When the hand relaxes, something has to swing a plier stapler's lever open again and lift the upper arm with it. That is this part's job. Positions are from the lever's pivot, rearward and up.
- The pivot pin is 4 mm; the jaw around it is 11.7 mm wide inside.
- The jaw's flat underside lies 5.3 mm above the axis and runs rearward.
- The lever's trough passes 7 mm behind and 11.4 mm below the axis at rest. It swings up 26 degrees, and 29 under load.
- Torque at rest: at least 180 N mm, to carry the arm.
- Torque when shut: at most 600 N mm, so that it costs the hand no more than 10 N at 60 mm.
- It is fitted before the pin and must stay put without fixings.
- 200,000 a year.

The pin is there anyway, so a torsion spring coiled round it needs no fixing of its own: one leg lies under the jaw, the other in the trough.

I take 1.6 mm spring wire, coiled 8.4 mm across its middle. With 5.4 turns it is 10.8 mm wide, inside the 11.7 available. The legs flex like another 0.3 turn, so the rate is 206,000 × 1.6⁴ / (64 × 8.4 × 5.7) = 440 N mm per radian, or 7.7 per degree. Wound 34 degrees at rest, it gives about 260 N mm, and 485 after 29 degrees more. Once the coil has settled against the pin, I expect nearer 200 at rest, which leaves little to spare and is to be tested.

At 485 N mm the bending stress is about 1,200 MPa, and 1,400 on the inside of the coil, high but usual for music wire.

The upper leg is 13 mm long and almost level, to lie flat against the jaw. The lower one is 12 mm long and points 38 degrees down, so that its tip meets the trough. The model shows the spring like this, wound at rest. It must be made with the lower leg 34 degrees further open, pointing 72 degrees down, or it has no torque at rest.

The model, in CadQuery:

```python
"""Lever spring as fitted, wound 34 degrees at rest. From the pivot: x rearward, y up, z across."""

from math import cos, radians, sin
import cadquery as cq

COIL_WIRE = 1.6
COIL_R = 4.2
COIL_PITCH = 1.7
COIL_TURNS = 5
UPPER_LEG, UPPER_LEG_ANGLE, LOWER_LEG, LOWER_LEG_ANGLE = 13, 0.7, 12, 38
COIL_WRAP = 360 * COIL_TURNS + 180 - UPPER_LEG_ANGLE - LOWER_LEG_ANGLE


def turned(point, angle):
    """A point of the side view, turned about the origin; a positive angle lifts a rearward leg."""
    c, s = cos(radians(angle)), sin(radians(angle))
    return point[0] * c - point[1] * s, point[0] * s + point[1] * c


def coil_path():
    """The lever spring's wire about z: upper leg, coil, lower leg."""
    height = COIL_PITCH * COIL_WRAP / 360
    place = cq.Location(cq.Vector(0, 0, -height / 2), cq.Vector(0, 0, 1), 90 + UPPER_LEG_ANGLE)
    coil = cq.Wire.makeHelix(COIL_PITCH, height, COIL_R).moved(place).Edges()[0]
    upper, lower = (
        cq.Vector(*turned((length, 0), angle))
        for length, angle in ((UPPER_LEG, UPPER_LEG_ANGLE), (LOWER_LEG, -LOWER_LEG_ANGLE))
    )
    start, end = coil.startPoint(), coil.endPoint()
    return cq.Edge.makeLine(start + upper, start), coil, cq.Edge.makeLine(end, end + lower)


upper_leg, coil, lower_leg = coil_path()
path = cq.Wire.assembleEdges([upper_leg, coil, lower_leg])
spring = (
    cq.Workplane(cq.Plane(upper_leg.startPoint(), normal=upper_leg.tangentAt(0)))
    .circle(COIL_WIRE / 2)
    .sweep(path, isFrenet=True, transition="transformed")
)

result = spring
```
